A robot's last joint has a service opening that needs a cover. The opening, 67 mm wide, lies in a flat cut across a ball of 102 mm diameter, 31 mm from the ball's centre. Two lugs inside it, level with the flat, have M3 threads 27 mm to each side of the middle. A foam ring, 76 mm outside, 68 mm inside and 3 mm thick, lies on the flat and should be squeezed to 2 mm all round, however hard the screws are pulled. The joint swings close to brackets and studs, in rain, so nothing should catch. Plan for 40 a year.

The foam must end up 2 mm thick whatever the fitter does, so the lid sets that itself: a round step, 66 mm across and 2 mm high, stands on the lugs inside the foam and stops it there. The nylon under the heads still needs a torque figure. At an M3's usual 1.2 N m a screw pulls about 2,000 N, which puts about 135 N/mm² on the 15 mm² under its head, and PA12 yields at about 45. So the screws are tightened to 0.2 N m, with thread locker: that gives 330 N and 23 N/mm².

Above the step the lid is a disc 3 mm thick, and its edge carries on the ball's curve, from 78 mm at the foot to 72 mm on top. So it covers the foam's full width and has no upright edge to catch on a stud.

The screw heads go down through the disc and bear on the step, right above the lugs. They press nylon straight onto metal instead of bending the plate, and a 3 mm head ends flush with the top. But both screws stand inside the foam ring, which doesn't seal their holes: rain that creeps past a head runs into the joint. So each head is bedded in silicone sealant, and bedded afresh whenever the lid has been off.

Two small bosses on the lugs would set the same height, but only at the screws. Soft closed-cell foam pushes back with about 0.03 N/mm², or 27 N on the ring's 905 mm², and with only two screws in one line that lifts the free sides of a 3 mm disc by about 0.3 mm. With the full step the lid is 5 mm thick inside the foam and bends only (3/5)³, or 0.22 times, as much. That is about 0.07 mm, and with the thinner rim still less than 0.1 mm.

It carries no load, and 40 a year don't pay for a mould, so it is printed from PA12 powder and dyed. That gives the curved edge and the step in one piece, without further work.

The model, in build123d:

```python
"""Hand lid: z = 0 is the ball's centre, and the lid's top faces +z."""

from types import SimpleNamespace as Sizes
from build123d import *

CLEAR = {2: 2.4, 3: 3.4, 4: 4.5, 5: 5.5, 6: 6.6, 8: 9, 10: 11, 12: 13, 16: 17, 20: 21}
SINK = {3: 6.2, 4: 7.5, 5: 9.1, 6: 10.5, 8: 14, 10: 18}  # counterbores
CONE_HEAD = {3: 6.72, 4: 8.96, 5: 11.2}  # ISO 10642
UNDER_HEAD = 1.5  # for the joint's countersunk screws; the lid has none
WRIST_OFFSET = 201
J5_TO_J6 = 159
FOREARM_OFFSET = 43
GAP = 0.5
BAND_T = 2


def joint_size(**given):
    """One size of joint. The lid takes only the radius r from it; the levels are those of the drive inside, from another origin."""
    j = Sizes(**given)
    j.r = j.od / 2
    j.z_bearing = -j.bearing_h
    j.z_race = -j.bearing_h / 2 - 1.2
    j.ring_od = j.race - 0.6
    j.nose = j.ball[0] + 2.8
    j.z_ledge = j.z_bearing - j.collar
    j.z_spline = j.z_boss - j.cup
    j.z_spline_back = j.z_spline - j.spline_w
    j.z_web = j.z_spline_back - j.web
    j.z_stack = j.z_web - 1 - j.overhang
    j.z_stack_back = j.z_stack - j.stack
    j.z_case = j.z_stack_back - j.overhang - 2
    j.z_rim = j.z_case - 3
    j.z_rear = j.z_case + 1.2 - j.ball[2]
    j.z_cover = j.z_case - j.ball[2] - 1
    j.z_brake = j.z_cover - j.brake_h
    j.z_board = j.z_rim - j.post_h
    j.z_radial = GAP + j.band / 2
    j.coil_room = j.motor - 2 * j.rim + 1.6
    j.post_bc = (j.case + j.motor) / 2
    j.mount_seat = -1 - j.mount[0] - 0.4
    j.radial_seat = j.spigot + 2 * UNDER_HEAD + CONE_HEAD[j.radial[0]] - j.radial[0]
    j.band_bore = j.od - 2 * BAND_T - 2
    return j


SMALL = joint_size(name="Small", od=102, band=10, wall=4, spigot=78, slip=0.05, lap=11, radial=(3, 12, 8), flange=94, mount=(3, 6, 20, 87.5), dowel=(3, 10), collar=6, body=81.5, ledge=82.4,
                   bearing_h=12, ring_bore=56, race=74, roller=3, output=(3, 12, 14, 61.5), gear=70, spline_w=7.5, spline=(3, 16, 14, 62), pitch_d=50.8, cup=23.3, z_boss=5,
                   boss=32, boss_bore=16, boss_t=9, cup_screws=(5, 8, 14, 24), tight=0.036, web=7.7, motor=70, stack=12, overhang=4, stator_bore=51, rotor_bore=40, rim=2, slots=18,
                   case=81.5, ball=(17, 26, 5), shaft_bore=14, tube=12, tube_bore=10, brake=52, brake_h=14, brake_screws=(3, 3, 20, 45), encoder=28, post=3, post_h=30,
                   board_d=82, lead_hole=(5, 30), motor_plug=17, trunk=4.5, spring=(0.3, 3, 2.4, 30), rated=75, peak=107, speed=210, amps=(7, 10))
WRIST_HOUSING = Sizes(j=SMALL, leg=84, port=WRIST_OFFSET - FOREARM_OFFSET - 84, flat=False, twin=False)
HAND_HOUSING = Sizes(j=SMALL, leg=98, port=J5_TO_J6 - WRIST_HOUSING.leg, flat=True, twin=False)
CAP_OVAL, CAP_SEAT, LID_OPENING, LID_SEAT, LID_TOP = (1.08, 0.76, 0.56), 0.55, 0.66, 0.6, 0.7  # in housing radii
CAP_SCREW_IN = 6.5
LID_STEP = 66  # stands on the lugs inside the foam, and stiffens the disc
FOAM_GAP = 2
UP = (Align.CENTER, Align.CENTER, Align.MIN)
DOWN = (Align.CENTER, Align.CENTER, Align.MAX)


def drill(places, diameter, depth):
    """Holes that go down from each place."""
    with Locations(*places):
        Cylinder(diameter / 2, depth, align=DOWN, mode=Mode.SUBTRACT)


def counterbore(seats, thread, depth, above):
    """Clearance holes under screw seats, with room for the heads."""
    drill(seats, CLEAR[thread], depth)
    drill([seat * Pos(0, 0, above) for seat in seats], SINK[thread], above)


def grid(xs, ys, z=0):
    return [Pos(x, y, z) for x in xs for y in ys]


def both(size):
    return (-size, size)


def cap_seat(h):
    return round(h.j.r * (LID_SEAT if h.flat else CAP_SEAT))


def cap_screws(h, z):
    return grid([0], both(round(h.j.r * (LID_OPENING if h.flat else CAP_OVAL[1]) - CAP_SCREW_IN)), z)


h = HAND_HOUSING

r, seat = h.j.r, cap_seat(h)
with BuildPart() as part:
    Sphere(r)
    with Locations((0, 0, seat + FOAM_GAP)):
        Cylinder(r, round(LID_TOP * r) - seat - FOAM_GAP, align=UP, mode=Mode.INTERSECT)
    with Locations((0, 0, seat)):
        Cylinder(LID_STEP / 2, FOAM_GAP, align=UP)
    counterbore(cap_screws(h, seat + FOAM_GAP), 3, FOAM_GAP, r)  # inside the foam, so the heads are bedded in sealant

result = part.part
```
